- Job: shut a barometer off from the cooling air that blows through a drone's nose, and join it to three pressure hoses.
- Datum: the barometer's centre on its circuit board; heights from the board's face.
- Board: flat and free of parts round the barometer to radius 5. Keep a circle 5 across clear over the barometer itself.
- Hoses: silicone, bore 1.5, outside 3.5, pushed on 5 mm. They leave level with the board at 0, 180 and 310 degrees.
- Neighbour: a connector with its plug, 2.95 high, starts 8 away toward 0 degrees and reaches to within 1.2 of that hose's centre line.
- Height available: 12.
- Pressure to 10 kPa either way. A leak would falsify height and airspeed.
- Three a year.

Airtightness decides the process. A filament print this small tends to leak between its layers, while printed resin is dense and keeps fine bores open.

The chamber is a cup 9 across and 9 high, with 1.3 walls and a closed roof. Its 6.4 mm bore clears the barometer, and its rim is a flat ring for the glue.

Three spouts grow out of the wall, each with a 1.2 mm bore. They stand 6 beyond the cup, enough for the hose's 5. At 2.6 across they stretch the 1.5 mm hose, and a lip of 3.0 near the end holds it without a clip.

The spouts' height follows from the connector. Stretched over the lip, the hose is about 4.4 across. At 6 above the board its underside is at 3.8, which passes over the 2.95 mm connector.

CAD program (CadQuery, mm):

```python
"""Static chamber."""

import cadquery as cq

FIT = 0.2  # the lip stands so far out from its spout
SENSOR_BARB_D = 2.6
CHAMBER_D = 9
CHAMBER_H = 9
CHAMBER_WALL = 1.3
CHAMBER_PORTS, CHAMBER_PORT_H, CHAMBER_REACH, CHAMBER_PORT_D = (0, 180, 310), 6, 10.5, 1.2  # the spouts' angles, height, reach from the cup's axis, and bore

barb, neck = SENSOR_BARB_D / 2, CHAMBER_REACH - 2
spout = (
    cq.Workplane("XY", origin=(0, 0, CHAMBER_PORT_H))
    .polyline([(0, 0), (0, barb), (neck, barb), (neck, barb + FIT), (CHAMBER_REACH, barb), (CHAMBER_REACH, 0)])
    .close()
    .revolve(360, (0, 0, 0), (1, 0, 0))
)
bore = cq.Workplane("YZ", origin=(0, 0, CHAMBER_PORT_H)).circle(CHAMBER_PORT_D / 2).extrude(CHAMBER_REACH)

chamber = cq.Workplane("XY").circle(CHAMBER_D / 2).extrude(CHAMBER_H)
for a in CHAMBER_PORTS:
    chamber = chamber.union(spout.rotate((0, 0, 0), (0, 0, 1), a))
for a in CHAMBER_PORTS:
    chamber = chamber.cut(bore.rotate((0, 0, 0), (0, 0, 1), a))
chamber = chamber.cut(cq.Workplane("XY").circle(CHAMBER_D / 2 - CHAMBER_WALL).extrude(CHAMBER_H - CHAMBER_WALL))

result = chamber
```
